The frame is the middle of a servo motor's housing. It grips the wound core and takes away its heat, about 50 W. Distances run from its front joint face.

- Core: 74.1 mm outside diameter, 45 mm long, from 10.1 to 55.1 mm; it pushes in from the front and passes on 7.2 N m
- A 2.5 x 4 mm pin at 12.5 mm, in the bottom, clocks the core
- Front bracket: spigot 73.95 mm, 5.2 mm long. Rear bracket: spigot 72.95 mm, 5.2 mm long, joint at 71 mm
- Four M3 tie screws pass at (36, 21.5) mm and each quarter turn
- M6 mounting bolts with 10 mm heads go in alongside, on a 90 mm circle at 45°
- Power socket on top, 12 mm off centre: neck 11 x 3.6 mm at 63.5 mm; M2 screws 4.9 mm to either side at 59.7 mm; M2.5 earth pin at 59.3 mm
- Stay within 80 mm square
- 50,000 needed yearly

One section serves the whole length, so the frame is a cut length of 6063-T6 extrusion. A casting's draft of 1° over 71 mm would take 1.2 mm from walls that have little to spare: R6.5 corner reliefs for the bolt heads leave 1.75 mm round the core.

The front bore is 74 mm, so the heated frame shrinks onto the 74.1 mm core. An estimated 6.5 MPa puts 6.5 × 37/1.75 = 137 MPa in the thinnest wall, against a yield of 170.

The rear bore is 73 mm. Its step at 55.1 mm stops the core. Both bores are cut in one chucking, which lines up the two brackets.

The screw channels are 3.4 mm wide and run straight through. An 11.2 x 3.8 mm window gives the socket's neck 0.1 mm all round. The earth pin's thread goes into the frame's own metal, where the wall is 5.5 mm thick. The outside is painted.

CAD program (build123d, mm):

```python
"""Stator frame.

z runs along the shaft toward the front, with 0 at the motor's mounting face; the frame's front joint face lies at z = -18.5.
y is up, and x runs to the right as seen from the front.
"""

import math
from build123d import *

SIDE = 80
FLAT = 25.5  # half the width of a flat, between two corner reliefs
RELIEF_R = 6.5  # the reliefs clear the heads of the mounting bolts
EDGE_R = 0.6
FRAME_FRONT = -18.5
FRAME_REAR = -89.5
TIE_AT = (36, 21.5)
M3_CLEAR = 3.4
LEAD_IN = 0.5
CAST_R = 1
CORE_D = 74
SHEET, SHEETS, CORE_SHEETS = 0.5, 94, 90  # in the rotor's stack and in the stator's core; each is gauged to half a sheet
STACK = SHEET * SHEETS
STACK_FRONT = -27.6
STACK_MID = STACK_FRONT - STACK / 2
CORE_L = SHEET * CORE_SHEETS  # the magnets overhang it at both ends
CORE_REAR = STACK_MID - CORE_L / 2
REAR_BORE = 73  # the step to the core's seat stops the stack at the end that carries the wiring
CORE_PIN_D, CORE_PIN_L, CORE_PIN_Z, CORE_PIN_GRIP = 2.5, 4, -31, 0.02  # a pin in the frame's bottom keys the core
WIRING_Z = -80.2
WIRING_T = 1.2
POWER_X, POWER_Z = 12, -80
WINDOW_L = 11.2
WINDOW_W = 3.8
WINDOW_R = 1.8
CONTACT_D = 1.2
CONTACT_Z = WIRING_Z - WIRING_T - CONTACT_D / 2  # U, V and W lie on pads of the wiring board
EARTH_AT = (0, -2.2)
EARTH_THREAD = 2.5
EARTH_RELIEF_D, EARTH_RELIEF_DEEP = 3, 1  # in the frame, for the pin's plain neck and a pitch of run-out
POWER_SCREWS = [(-4.9, -1.8), (4.9, -1.8)]


def polar(r, angle):
    return r * math.cos(math.radians(angle)), r * math.sin(math.radians(angle))


def turned(point, angle):
    (c, s), (x, y) = polar(1, angle), point
    return c * x - s * y, s * x + c * y


def four(point):
    return [turned(point, 90 * k) for k in range(4)]


def section(points, rounds=()):
    """A half section through the axis, from (radius, z); the corners listed in rounds are filleted."""
    with BuildSketch(Plane.XZ) as half:
        Polygon(*points, align=None)
        if rounds:
            fillet([half.vertices().sort_by_distance((*points[k], 0))[0] for k in rounds], CAST_R)
    return half.sketch


def rounded(length, width, radius, at=(0, 0)):
    with BuildSketch() as shape:
        with Locations(at):
            RectangleRounded(length, width, radius)
    return shape.sketch


def disc(d, *places):
    with BuildSketch() as shape:
        with Locations(*(places or [(0, 0)])):
            Circle(d / 2)
    return shape.sketch


def corners(x, y, radius, quarters=range(4), reach=SIDE / 2 + 10):
    """What lies beyond x and y in each quarter, with a round inner corner."""
    with BuildSketch() as shape:
        with Locations([Rot(0, 0, 90 * k) for k in quarters]):
            with Locations(((x + reach) / 2, (y + reach) / 2)):
                RectangleRounded(reach - x, reach - y, radius)
    return shape.sketch


def body_outline(inset=0):
    with BuildSketch() as shape:
        Rectangle(SIDE - 2 * inset, SIDE - 2 * inset)
        add(corners(FLAT - inset, FLAT - inset, RELIEF_R + inset), mode=Mode.SUBTRACT)
        fillet([v for v in shape.vertices() if max(abs(v.X), abs(v.Y)) > SIDE / 2 - inset - 0.01], EDGE_R)
    return shape.sketch


def frame_bore_outline():
    front, rear = CORE_D / 2, REAR_BORE / 2
    return [(rear + LEAD_IN, FRAME_REAR), (rear, FRAME_REAR + LEAD_IN), (rear, CORE_REAR), (front, CORE_REAR), (front, FRAME_FRONT - LEAD_IN), (front + LEAD_IN, FRAME_FRONT)]


def on_top(x, z, height=0):
    """A plane on the top flat: its x runs across, its y toward the rear."""
    return Plane((x, SIDE / 2 + height, z), x_dir=(1, 0, 0), z_dir=(0, 1, 0))


with BuildPart() as frame:
    with BuildSketch(Plane.XY.offset(FRAME_REAR)):
        add(body_outline())
        with Locations(*four(TIE_AT)):
            Circle(M3_CLEAR / 2, mode=Mode.SUBTRACT)
    extrude(amount=FRAME_FRONT - FRAME_REAR)
    revolve(section([(0, FRAME_REAR), *frame_bore_outline(), (0, FRAME_FRONT)]), Axis.Z, mode=Mode.SUBTRACT)
    with BuildSketch(on_top(POWER_X, POWER_Z)):  # the power socket's window, and threads for its screws and the earth pin
        add(rounded(WINDOW_L, WINDOW_W, WINDOW_R, (0, POWER_Z - CONTACT_Z)))
        add(disc(2, *POWER_SCREWS))
        add(disc(EARTH_THREAD, EARTH_AT))
    extrude(amount=-SIDE / 4, mode=Mode.SUBTRACT)
    with BuildSketch(on_top(POWER_X, POWER_Z)):
        add(disc(EARTH_RELIEF_D, EARTH_AT))
    extrude(amount=-EARTH_RELIEF_DEEP, mode=Mode.SUBTRACT)
    with BuildSketch(Plane.XZ.offset(SIDE / 2)):  # for the pin that keys the core
        add(disc(CORE_PIN_D - CORE_PIN_GRIP, (0, CORE_PIN_Z)))
    extrude(amount=-CORE_PIN_L, mode=Mode.SUBTRACT)

result = frame.part
```
